Design the fixed sleeve that crosses a microscope's stand, guides the steel focus pinion inside it and carries the near coarse knob; 3,000 a year. Along its axis, from the stand's middle with the near side positive, it passes walls bored 18.05 mm that end at ±46.1 mm and a block bored 18 mm from -24 to -40, where an M6 set screw presses from below at -32; the pinion has 12.96 mm journals, a 10.4 mm neck from -41 to -18 and shoulders fixed on it at -47.5 and 60.8, and its rack, at -12 to -17 and to the right of the pinion as seen from the near side, comes within 5.5 mm of the axis. The knob's hub, bored 20.05 mm, turns at 53.2 to 59.2, pushed outward with 49 N by a wave washer, which rests on a 1 mm washer with a flat 9.3 mm from the axis and an M20 x 0.75 adjusting ring at 47.5 to 51.5.

One turned brass piece serves as bearing for the steel pinion and for the knob's hub. The bore is 13 mm, 0.04 mm over the journals. The body is 17.98 mm across, so it slides through both walls and the block from the near side.

At 108.1 mm it is 0.2 mm shorter than the space between the shoulders on the pinion, which sets the pinion's end play. A 22.5 mm flange at the near end holds the hub against the 49 N. Hub, washers and ring therefore go on from the far end, onto a 20 mm step that has the thread and the hub's plain seat.

An 8 mm long window, cut to 4 mm from the axis, lets the rack in with 1.5 mm to spare. A flat at 9.2 mm keeps the washer from turning, so the knob can't drag the adjusting ring round. The set screw has its own flat, over the pinion's neck, where a dent can't bind the shaft.

CAD program (FreeCAD, mm):

```python
"""Focus sleeve."""

import FreeCAD as App
import Part
from FreeCAD import Vector

GUIDE_BACK = 40
GUIDE_FACE = 24
FOCUS_SLEEVE_D = 18
FOCUS_THREAD = 20
PINION_D = 13
SLEEVE_WINDOW, SLEEVE_FLAT = (-18.5, -10.5, 4), 9.2
LOCK_Y, LOCK_FLAT = (GUIDE_FACE + GUIDE_BACK) / 2, (6, 8.5)  # the sleeve's set screw; width and radius of its flat, over the pinion's neck
RING_AT = 47.5
TENSION_T = 4
TAB_T = 1
HUB_T = 6
WAVES = {"Tension spring": (28, 20.3, 0.3, 0.9), "Hinge spring": (34.6, 29, 0.4, 1.7)}  # outside, bore, sheet, free height
SQUEEZE = 0.2  # they sit so much under it, and push with 49 and 66 N
HUB_AT = RING_AT + TENSION_T + TAB_T + WAVES["Tension spring"][3] - SQUEEZE
HUB_FACE = HUB_AT + HUB_T
GEARS_AT = HUB_FACE + 1.6


def turned(profile):
    points = [Vector(r, 0, z) for r, z in profile]
    face = Part.Face(Part.makePolygon(points + points[:1]))
    return face.revolve(Vector(0, 0, 0), Vector(0, 0, 1), 360)


SLEEVE_END, SLEEVE_STEP = -RING_AT + 0.1, RING_AT - 0.7
FOCUS_SLEEVE = [(PINION_D / 2, SLEEVE_END), (FOCUS_SLEEVE_D / 2 - 0.5, SLEEVE_END), (FOCUS_SLEEVE_D / 2 - 0.01, SLEEVE_END + 0.5), (FOCUS_SLEEVE_D / 2 - 0.01, SLEEVE_STEP), (FOCUS_THREAD / 2, SLEEVE_STEP),
                (FOCUS_THREAD / 2, HUB_FACE), (11.25, HUB_FACE), (11.25, GEARS_AT - 0.1), (PINION_D / 2, GEARS_AT - 0.1)]

sleeve = turned(FOCUS_SLEEVE)
for start, end, floor in (SLEEVE_WINDOW, (SLEEVE_STEP - 1, HUB_AT - 0.2, SLEEVE_FLAT)):  # window for the rack, flat for the keyed washer
    sleeve = sleeve.cut(Part.makeBox(10, FOCUS_THREAD, end - start, Vector(floor, -FOCUS_THREAD / 2, start)))
sleeve = sleeve.cut(Part.makeBox(FOCUS_SLEEVE_D, 2, LOCK_FLAT[0],
                                 Vector(-FOCUS_SLEEVE_D / 2, -LOCK_FLAT[1] - 2, -LOCK_Y - LOCK_FLAT[0] / 2)))

result = sleeve
Part.show(result)
```
